A choke's inductance is set by the gaps in its iron core. This piece holds one such gap open for the life of the choke.

1. The core's faces are 13 × 32 mm, flat and ground. The piece is glued between two of them and must not stand out, as a coil sleeve passes over it with 0.5 mm of play at the sides. The sleeve's inside corners are rounded to 1.5 mm.
2. Four equal gaps lie in series round the magnetic path.
3. The winding has 48 turns. The choke should have 0.42 mH, within a tenth.
4. The flux density in the gap peaks at 1.0 T and pulses at 32 kHz, so the piece must be neither magnetic nor conducting.
5. It sits in a warm, potted choke next to the windings.
6. 80,000 a year.

The total gap follows from the inductance: µ0 × 48² × 416 mm² / 0.42 mH = 2.9 mm. Shared by four, that is 0.72 mm each. I take 0.7 mm, which gives 0.43 mH before stray flux is counted. Stray flux widens the path by about one gap length each way, to 13.7 × 32.7 mm, and so adds 8%. The core takes about as much back: its 160 mm of amorphous ribbon, at a relative permeability of about 1,500, and its two 4 mm blocks of iron powder, at about 60, act as 0.11 + 0.13 = 0.24 mm more gap. With both counted the choke has 0.43 mH × 2.8 / (2.8 / 1.08 + 0.24) = 0.42 mH. Were both materials twice as permeable, it would have 0.44 mH, still within the tenth.

The faces at each gap pull together with B²A / 2µ0 = 165 N at 1.0 T. Over the full face this is only 0.4 MPa, so a sheet material will do as long as it keeps its thickness when warm. Aramid paper does, does not conduct, and takes glue.

The outline is the core's own, 13 × 32 mm, so the face is supported right out to its sides. Only the corners are rounded, to 1 mm. Square ones would have just 0.09 mm of play in the sleeve's rounded corners, less than die cutting and gluing can be trusted to keep. The rounding gives them the full 0.5 mm and costs 0.2% of the face. At this number the pieces are die cut from sheet, and the sheet's gauge sets the one size that matters. Aramid paper is not common at 0.7 mm, but sheets of 0.51 and 0.18 mm glued together make it.

The model, in CadQuery:

```python
"""Boost gap spacer."""

import cadquery as cq

build = 13
strip = 32
gap = 0.7
corner = 1  # radius, clears the sleeve's rounded corners

result = cq.Workplane("XY").box(build, strip, gap, centered=(True, True, False)).edges("|Z").fillet(corner)
```
